Between its front wheels a pool robot can run nose first into a ladder leg, with a knock estimated at 250 N, and this part must take it. In mm, with y tailward from the front axle and z up from the floor, the hull's nose stands at y −62 and can be fastened to from inside at x ±33, z 153, through 3.8 holes in its 3 mm wall. A hollow spacer fills the room from there to y −75. Its front is 17.5 high, from z 144 to 161.5, and 114 wide below, 98 above, and it has 7.5 holes on the same two axes. The tyres begin at x ±127, reach y −86 and should still touch a flat wall first. When the robot drives nose first, a foot holds its rear wheels, 250 behind the front axle, 3 off the floor. Sunlight and chlorinated water; 30,000 pieces a year.

The knock should go into the hull and not into the hollow spacer. Two 7 mm bosses therefore pass through the spacer's holes and stand on the nose itself. Round the hull's 3.8 holes each has 27 mm² to stand on. If they carry all of a knock in the middle, each sees 125 N, or 4.6 MPa. From a leg at the face's end, x 61, the nearer one sees 250 × 94 / 66 = 356 N, or 13 MPa, a third of ASA's yield of some 40 MPa. The other is then pulled with 106 N, which is little for a 3.5 mm screw that sits 10 mm deep. The spacer is not wholly spared: the back of the face rests on the lowest 1 mm of its front, which holds the spacer in place and props the face's ends. Even 250 N on 20 mm of that strip is 12.5 MPa, which the spacer, also of ASA, can take. Screws from inside the hull enter the same bosses.

The face is 8 mm deep and ends at y −83, so on level wheels the tyres keep a lead of 3 mm at a flat wall. With the rear wheels 3 mm up, the face's upper edge, 77 mm above the front axle, comes forward by 77 × 3 / 250 = 0.9 mm, and 2.1 mm are left. It is 122 mm wide at the foot, 100 mm at the top and 23.5 mm high, which covers the spacer's front. A leg farther out than x ±61, but inside the tyres, misses it and strikes the hull's nose, which must take the 250 N there itself. So the part as drawn misses the brief: 127 − 61 = 66 mm are open beside the face, and a ladder leg of 43 mm fits in. The face must reach x ±95, which leaves 32 mm, and needs one more 7 mm boss near each end, at x ±88, z 148, that stands on the nose without a screw.

I core the back out by 3.8 mm to thin the wall for moulding. It stays uneven: 2.4 mm in the front's recess, 3 at the sides, 4.2 in the bar and round the recess, and 5 where the lip joins the upper side. In these thick places the face may sink a little. A shallow recess in front carries a raised bar with a groove along it. A lip on the upper edge reaches back over the spacer toward the nose. Everything draws forward, off the bosses, so the mould needs no slides.

The part in FreeCAD (millimetres):

```python
"""Bumper. Built with the back of its face on z = 0, y upward and z forward; the origin is the robot's x 0, y -75, z 153."""

import math
import FreeCAD as App
import Part
from FreeCAD import Vector

WALL = 3  # of the hull
CORNER_R = WALL / 2
BUMPER_SCREW_X = 33
BUMPER_BACK = -13
BUMPER_FACE = [(61, -11, 2), (50, 12.5, 3)]


def both(half):
    """A whole outline from its +x half."""
    return [*half, *((-p[0], *p[1:]) for p in reversed(half))]


def oblong(length, width, r, x=0.0, y=0.0):
    return [(x + a * length / 2, y + b * width / 2, r) for a, b in ((1, -1), (1, 1), (-1, 1), (-1, -1))]


def shrunk(points, inset, least=0.3):
    """A counter-clockwise outline (x, y, corner radius) with its sides moved in; no corner gets tighter than least."""
    out, count = [], len(points)
    for k, (x, y, r) in enumerate(points):
        here = Vector(x, y, 0)
        a = (here - Vector(*points[k - 1][:2], 0)).normalize()
        b = (Vector(*points[(k + 1) % count][:2], 0) - here).normalize()
        turn = a.cross(b).z
        spot = here + (b - a) * (inset / turn)
        out.append((spot.x, spot.y, max(r - math.copysign(inset, turn), least)))
    return out


def outline(points, z=0.0):
    """A closed wire at height z through corners (x, y, radius)."""
    corners, edges = [], []
    for k, (x, y, r) in enumerate(points):
        here = Vector(x, y, z)
        a, b = ((Vector(q[0], q[1], z) - here).normalize() for q in (points[k - 1], points[(k + 1) % len(points)]))
        half = a.getAngle(b) / 2
        middle = (a + b).normalize()
        corners.append((here + a * (r / math.tan(half)), here + middle * (r / math.sin(half) - r), here + b * (r / math.tan(half))))
    for (a, mid, b), after in zip(corners, corners[1:] + corners[:1]):
        edges.append(Part.Arc(a, mid, b).toShape())
        edges.append(Part.LineSegment(b, after[0]).toShape())
    return Part.Wire(edges)


def taper(points, z0, z1, draft):
    """A prism from the outline at z0 that narrows toward z1."""
    end = shrunk(points, abs(z1 - z0) * math.tan(math.radians(draft)))
    return Part.makeLoft([outline(points, z0), outline(end, z1)], True, True)


def post(x, y, z0, z1, d, draft):
    """A round post, d across at z0, that narrows toward z1; a negative draft widens it."""
    h = z1 - z0
    return Part.makeCone(d / 2, d / 2 - h * math.tan(math.radians(draft)), h, Vector(x, y, z0))


def pilot(x, y, z0, z1, d):
    """The hole for a tapping screw, d across a little way in."""
    return post(x, y, z0, z1, d + 0.1, 0.6)


def eased(body, r):
    """A body with the edges round its top rounded."""
    top = max(e.CenterOfMass.z for e in body.Edges)
    return body.makeFillet(r, [e for e in body.Edges if e.CenterOfMass.z > top - 0.001])


face = both(BUMPER_FACE)
bumper = eased(taper(face, 0, 8, 5), 1.5)
arch = Part.makeCylinder(541 / 2, 20, Vector(0, 0, 260), Vector(0, 1, 0))
bumper = bumper.fuse(taper(oblong(74, 3.4, 0.8, 0, 12.6), 4, -11, 2).common(arch))
bumper = bumper.cut(eased(taper(shrunk(face, 3, 2), 0, 3.8, 5), CORNER_R))
bumper = bumper.cut(taper(both([(54, -7, 1), (47, 8, 1)]), 8, 6.2, 20))
bumper = bumper.fuse(taper(oblong(92, 7, 3, 0, 1.5), 6.2, 8, 15))
bumper = bumper.cut(taper(oblong(84, 2, 0.9, 0, 1.5), 8, 6, 5))
bumper = bumper.fuse([post(x, 0, BUMPER_BACK, 4, 7, -0.6) for x in (-BUMPER_SCREW_X, BUMPER_SCREW_X)])
bumper = bumper.cut([pilot(x, 0, BUMPER_BACK, 3, 2.8) for x in (-BUMPER_SCREW_X, BUMPER_SCREW_X)])

result = bumper.removeSplitter()
Part.show(result)
```
